The wearing part of a pool robot's scrubbing roller, in its left-hand form; 6,000 a year. Rental depots will change it often, and the roller stays in place while they do: its outer end shut in a bearing, its inner end against the next roller, on a rod through both.

- Core: a tube 50 across and 240 long, with flanges 55 across at both ends.
- Six pilot holes for 3.5 screws lie in one line along the tube, at 20, 57.5, 95, 145, 182.5 and 220 from the inner end.
- The roller's axis runs 42.5 above the floor.
- When this roller leads, it turns clockwise seen from its outer end, at about 77 rpm. Dirt must then be moved toward the inner end.

It scrubs tile, grout and concrete in chlorinated water and must bend over small steps. A jam puts 2.2 N m on it.

With the roller's ends shut in, a closed sleeve could never go on, so this one is open along a seam and wraps round the tube. TPE is soft enough to open and to scrub, and injection moulding forms skin and fins together.

- **Seam:** it zigzags and leaves six tongues, three from each edge. Each has a 3.8 hole over a pilot in the tube, so one line of screws holds both edges.
- **Skin:** 2.5 thick, flush with the 55 flanges.
- **Fins:** they reach radius 42.5, just to the floor, and stand 15 high. They are 2.6 thick at the mould's parting plane and thin with its draft to about 1.6 at the top of each half-ring.
- **Winding:** 18 rows at 12.5 pitch slant by 21° and wind left-handed. Turning clockwise from outside, they carry dirt inward.
- **Slits:** four slits cut each half-ring into five fingers that bend separately. All lie along the mould's opening direction, so they need no slides.

CAD program (CadQuery, mm):

```python
"""Left-hand sleeve. z runs outward along the roller's axis, and the tube's inner end lies at z = 3."""

import math
import cadquery as cq

BRUSH_R, SLEEVE_D = 42.5, 55  # the fins' radius, just to the floor, and the diameter over the skin
TUBE_D = 50
TUBE_IN, TUBE_OUT = 3, 243
FIN_PITCH, FIN_SLANT, FIN_SLITS = 12.5, 21, (-22, -8, 8, 22)  # the slits lie along the mould's pull
TONGUES, TONGUE_FINS, SLEEVE_SEAM = 6, 3, 1
FIN_ROWS = TONGUES * TONGUE_FINS
FIRST_FIN = (TUBE_IN + TUBE_OUT - (FIN_ROWS - 1) * FIN_PITCH) / 2
SLEEVE_SCREWS = [FIRST_FIN + (TONGUE_FINS * k + 0.5 + (k >= TONGUES / 2)) * FIN_PITCH for k in range(TONGUES)]  # one in each tongue
SLEEVE_CLEAR = 3.8


def slope(degrees):
    return math.tan(math.radians(degrees))


def sleeve_seam():
    """It runs to and fro between the two middle rows of slits, and crosses between the fins: this leaves tongues on both edges."""
    ends = [TUBE_IN - 5, *(FIRST_FIN + (TONGUE_FINS * k - 0.5) * FIN_PITCH for k in range(1, TONGUES)), TUBE_OUT + 5]
    path = [(FIN_SLITS[1 + k % 2], z, (-1) ** (k + j)) for k in range(TONGUES) for j, z in enumerate(ends[k:k + 2])]

    def edge(half):
        return [(x + half, z + (x + half) * slope(FIN_SLANT) + half * way) for x, z, way in path]

    return (
        cq.Workplane("XZ")
        .workplane(offset=-TUBE_D / 4)
        .polyline(edge(SLEEVE_SEAM / 2) + edge(-SLEEVE_SEAM / 2)[::-1])
        .close()
        .extrude(TUBE_D / 4 - BRUSH_R)
    )


def make_left_hand_sleeve():
    """Half-ring fins, slanted so that they wind round the tube; each is slit into five fingers along the mould's pull, which is y.
    It opens at its seam and wraps round the tube, so a worn one is changed with the roller in place."""
    slits = (
        cq.Workplane("XY")
        .workplane(offset=-20)
        .pushPoints([(x, math.sqrt((SLEEVE_D / 2 + 3) ** 2 - (abs(x) - 1) ** 2) + 15) for x in FIN_SLITS])
        .rect(2, 30)
        .extrude(40)
    )
    length = BRUSH_R + 1
    narrowing = 2 * length * slope(0.7)
    blade = (
        cq.Workplane(cq.Plane(origin=(0, 0, 0), xDir=(1, 0, slope(FIN_SLANT)), normal=(0, 1, 0)))
        .rect(100, 2.6)
        .workplane(offset=length)
        .rect(100 - narrowing, 2.6 - narrowing)
        .loft(ruled=True)
    )
    fin = (
        cq.Workplane("XY")
        .workplane(offset=-20)
        .circle(BRUSH_R)
        .circle(SLEEVE_D / 2 - 1)
        .extrude(40)
        .cut(slits)
        .intersect(blade)
    )

    fins = [fin.translate((0, 0, FIRST_FIN + k * FIN_PITCH)) for k in range(FIN_ROWS)]
    between_ends = cq.Workplane("XY").workplane(offset=TUBE_IN).circle(50).extrude(TUBE_OUT - TUBE_IN)
    for k in (0, -1):
        fins[k] = fins[k].intersect(between_ends)
    half = cq.Workplane("XY").newObject([solid for row in fins for solid in row.solids().vals()])

    screws = (
        cq.Workplane("XZ")
        .pushPoints([(0, z) for z in SLEEVE_SCREWS])
        .circle(SLEEVE_CLEAR / 2)
        .extrude(-SLEEVE_D / 2 - 1)
    )
    return (
        cq.Workplane("XY")
        .workplane(offset=TUBE_IN)
        .circle(SLEEVE_D / 2)
        .circle(TUBE_D / 2)
        .extrude(TUBE_OUT - TUBE_IN)
        .union(half)
        .union(half.rotate((0, 0, 0), (0, 0, 1), 180))
        .cut(sleeve_seam())
        .cut(screws)
    )


result = make_left_hand_sleeve()
```
